Rinse water must leave a spinning-wafer bowl without a puddle. The bowl is a drum of 290 mm bore whose axis slopes 10° down toward its back. This part is the gutter along its lowest line.

Depths run along the bowl's axis, from where it meets the plane of the front edge; heights are from the axis. That edge is cut upright, 10° off square to the axis, so at the drum's lowest line it lies at depth 26 mm. The drum's 2 mm wall has a slot 60 mm wide, from depth 128 to the back plate at 250 mm. A 2 mm end plate closes the gutter at depth 128 to 130. In the back plate sits the outlet tube, 38.1 mm outside and 34.9 mm inside, centred 169.5 mm below the axis. A rotor of 260 mm diameter spins in the drum at 2,800 rpm, and nothing may stand up into the bore.

Up to 6.6 l/min of deionised water and 161 l/min of nitrogen at 80 °C pass through. The finished bowl is electropolished. 300 gutters a year.

Deionised water and a later electropolish point to 316L, the same as a welded bowl would use. The shape is a straight channel, so it is laser-cut from 2 mm sheet and bent twice. Both ends stay open, since end plate and back plate close them.

It is 60 mm wide outside, to fill the drum's slot, and 120 mm long. The floor's upper face lies 187 mm below the axis, level with the bottom of the outlet's bore, so no step holds water back. The bowl's slope gives 120 × sin 10° = 21 mm of fall toward the outlet.

The walls are 47 mm high. At 30 mm from the middle, the drum's bore is 141.9 mm below the axis, and the walls end at 189 − 47 = 142 mm. They finish flush with the bore to within 0.3 mm, and the rotor keeps nearly its full 15 mm.

Inside, the 2 mm bend radii leave no sharp corner to trap water or polishing acid. The section of about 56 × 45 mm is over twice the outlet's, so gas and water pass together.

The part in OpenSCAD (millimetres):

```openscad
// Trough. z = 0 is its front end, at depth 130, and z runs toward the back plate; y = 0 is the floor's underside, 189 below the bowl's axis, and y points up to it.

$fn = 96;

SHEET_T = 2;  // light sheet and its inside bend radius
SHEET_R = 2;
BOWL_D = 290;
BOWL_DEPTH = 250;
TROUGH_W = 60;  // outside
TROUGH_FLOOR = -189;
TROUGH_FROM = 130;
eps = 0.01;

flat = TROUGH_W / 2 - SHEET_T - SHEET_R;
length = BOWL_DEPTH - TROUGH_FROM;
height = round(-TROUGH_FLOOR - sqrt(pow(BOWL_D, 2) - pow(TROUGH_W, 2)) / 2);

// One face of the folded sheet, filled up to top: r is its radius around the bends' centres.
module section(r, top) {
    bend_y = SHEET_R + SHEET_T;
    hull() {
        for (s = [-1, 1])
            translate([s * flat, bend_y])
                circle(r);
        translate([-flat - r, bend_y])
            square([2 * (flat + r), top - bend_y]);
    }
}

linear_extrude(length)
    difference() {
        section(SHEET_R + SHEET_T, height);
        section(SHEET_R, height + eps);
    }
```
